- Heights are from the motor face, along the shaft.
- Carries 1.9 N m from one gear wheel to the next at 77 r/min, reversing.
- Driven wheel: 8 mm bore, 8 mm wide, from 16 to 24 mm, held by its press fit alone.
- Driving: a 52-tooth wheel, module 0.8, 20 degrees, shift −0.3, from 26 to 36 mm, 26 mm away, at a ratio of 4. The tooth load is about 370 N.
- Lower bush: 5 mm bore from 3 to 9 mm, its flange face at 9 mm.
- Upper bush: 7 mm bore from 37.6 to 45.6 mm, its flange face at 37.6 mm, 12 mm across.
- The shaft runs directly on both flange faces, with 0.4 mm of end float.
- Sealed in grease; 6,000 a year.

The ratio asks for 13 teeth. They would be undercut without profile shift, so they have +0.3, which also matches the wheel's −0.3.

The pinion is one piece with the shaft, in 16MnCr5, turned, hobbed and case hardened. The hard shoulders can then run on the bush flanges without loose washers. Journals and wheel seat are ground afterwards, between centres. They lie on both sides of the pinion, and without centre holes nothing would hold the shaft true for this. Each end therefore has a 60-degree one, 2 mm across, which the 4.36 mm flat on the smaller end has room for. Its 1 mm pilot clears the tip of the grinder's centre.

The pinion's face is 12.5 mm and covers the 10 mm wheel at both ends. The steps beside it, 8.02 and 8.7 mm, lie below the 8.9 mm tooth root and let the hob run out. The 8.7 mm collar is 0.7 mm long and keeps the teeth off the upper bush.

The driven wheel slides over a 7.5 mm neck and is pressed on to the 8.02 mm seat until it meets the pinion. Even 0.01 mm of grip holds about 8 N m. The journals are 4.96 and 6.96 mm, the thicker one beside the pinion, where most of the load goes.

CAD program (CadQuery, mm):

```python
"""Second countershaft."""

import math
import cadquery as cq

PILOT_DEPTH = 2.5
MOTOR_PINION_REACH = 14  # at the most; the pinions of such motors end 11 to 14 from the flange
PRESSURE_ANGLE = 20
SECOND_WHEEL = dict(module=0.7, teeth=52, shift=-0.4, face=8, backlash=0.05)
SECOND_PINION = dict(module=0.8, teeth=13, shift=0.3, face=12.5, backlash=0.04)


def pitch_r(gear):
    return gear["module"] * gear["teeth"] / 2 / math.cos(math.radians(gear.get("helix", 0)))


def tip_d(gear):
    return 2 * (pitch_r(gear) + gear["module"] * (1 + gear["shift"]))


def polar(centre, radius, angle):
    return centre[0] + radius * math.cos(math.radians(angle)), centre[1] + radius * math.sin(math.radians(angle))


JOURNAL_D, JOURNAL_PLAY = 5, 0.04  # the bush closes by 0.01 as it is pressed in
BUSH_FLANGE = 1.5
PINION_JOURNAL_D = 7
COVER_T = 5
GEAR_GAP = 1
LEDGE_Z = PILOT_DEPTH + COVER_T
SHOULDER_Z = LEDGE_Z + BUSH_FLANGE
SECOND_WHEEL_Z = MOTOR_PINION_REACH + 2 * GEAR_GAP  # it passes over the end of the motor's pinion
SECOND_PINION_Z = SECOND_WHEEL_Z + SECOND_WHEEL["face"]
SECOND_COLLAR_D, SECOND_COLLAR = 8.7, 0.7  # keeps the pinion's teeth off the bush
TOP_SHOULDER_Z = SECOND_PINION_Z + SECOND_PINION["face"] + SECOND_COLLAR
JOURNAL_LENGTH, PINION_JOURNAL_LENGTH = 6, 8.7
SHAFT_CHAMFER = 0.3
SECOND_BORE = 8
WHEEL_GRIP = 0.02
SECOND_NECK_D = 7.5
RELIEF_W, RELIEF_DEPTH = 1, 0.1  # round, where a ground seat meets its shoulder


def rise(depth, angle):
    return depth * math.tan(math.radians(angle))


def level(z):
    return cq.Workplane("XY", origin=(0, 0, z))


def gear_section(section, gear):
    """Draw the transverse section of an involute gear, with a tooth on +x, on the workplane."""
    m, z, shift = gear["module"], gear["teeth"], gear["shift"]
    cos_helix = math.cos(math.radians(gear.get("helix", 0)))
    alpha = math.atan(rise(1, PRESSURE_ANGLE) / cos_helix)
    pitch, tip = pitch_r(gear), tip_d(gear) / 2
    base, root = pitch * math.cos(alpha), tip - 2.25 * m
    thickness = m / cos_helix * (math.pi / 2 + rise(2 * shift, PRESSURE_ANGLE)) - gear["backlash"]
    involute = lambda a: math.tan(a) - a
    half = lambda r: math.degrees(thickness / 2 / pitch + involute(alpha) - involute(math.acos(min(base / r, 1))))
    radii = [root + m / 4 + (tip - root - m / 4) * k / 4 for k in range(5)]
    point = lambda r, angle: polar((0, 0), r, angle)
    for k in range(z):
        a, b = 360 * k / z, 360 * (k + 1) / z
        section = (
            section.spline([point(r, a - half(r)) for r in radii])
            .threePointArc(point(tip, a), point(tip, a + half(tip)))
            .spline([point(r, a + half(r)) for r in radii[::-1]])
            .threePointArc(point(root, (a + b) / 2), point(radii[0], b - half(radii[0])))
        )
    return section.close()


def stepped(steps, z):
    """The (diameter, z) outline of a shaft from z upward through (diameter, top, chamfer) steps; each outer corner has its step's chamfer."""
    profile = []
    for k, (d, top, c) in enumerate(steps):
        below, above = steps[k - 1][0] if k else 0, steps[k + 1][0] if k + 1 < len(steps) else 0
        profile += [(d - 2 * c, z), (d, z + c)] if c and d - 2 * c > below else [(d, z)]
        profile += [(d, top - c), (d - 2 * c, top)] if c and d - 2 * c > above else [(d, top)]
        z = top
    return profile


JOURNAL = JOURNAL_D - JOURNAL_PLAY
COUNTERSHAFT_Z = SHOULDER_Z - JOURNAL_LENGTH
SECOND_STEPS = [
    (JOURNAL, SHOULDER_Z, SHAFT_CHAMFER),
    (SECOND_NECK_D, SECOND_WHEEL_Z, 0),
    (SECOND_BORE + WHEEL_GRIP, SECOND_PINION_Z, 0),
    (tip_d(SECOND_PINION), SECOND_PINION_Z + SECOND_PINION["face"], SHAFT_CHAMFER),
    (SECOND_COLLAR_D, TOP_SHOULDER_Z, 0),
    (PINION_JOURNAL_D - JOURNAL_PLAY, TOP_SHOULDER_Z + PINION_JOURNAL_LENGTH, SHAFT_CHAMFER),
]
SECOND_GROUND = (0, 2, 5)
CENTRE_HOLE = [(0, 2.3), (1, 2), (1, rise(0.5, 60)), (2, 0)]  # (diameter, depth), from its bottom out: 60 degrees, for grinding, and a pilot


def reliefs(steps, ground):
    """Root diameter and z of the relief at each ground step's shoulder, which lies toward the pinion."""
    pinion = steps.index(max(steps))
    return [(steps[k][0] - 2 * RELIEF_DEPTH, steps[k][1] - RELIEF_W / 2 if k < pinion else steps[k - 1][1] + RELIEF_W / 2) for k in ground]


def pinion_shaft(steps, ground, z, gear, gear_z):
    """A stepped shaft with the pinion's teeth cut into its largest step."""
    low, high = [(d, z + h) for d, h in CENTRE_HOLE], [(d, steps[-1][1] - h) for d, h in CENTRE_HOLE[::-1]]
    outline = [(d / 2, h) for d, h in [*low, *stepped(steps, z), *high]]
    profile = (
        cq.Sketch()
        .polygon([*outline, outline[0]])
        .push([(d / 2 + 1.5 * RELIEF_W, h) for d, h in reliefs(steps, ground)])
        .slot(2 * RELIEF_W, RELIEF_W, mode="s")
        .reset()
    )
    shaft = cq.Workplane("XZ").placeSketch(profile).revolve(360, (0, 0, 0), (0, 1, 0))
    gaps = gear_section(level(gear_z).circle(tip_d(gear)), gear).extrude(gear["face"])
    return shaft.cut(gaps)


result = pinion_shaft(SECOND_STEPS, SECOND_GROUND, COUNTERSHAFT_Z, SECOND_PINION, SECOND_PINION_Z)
```
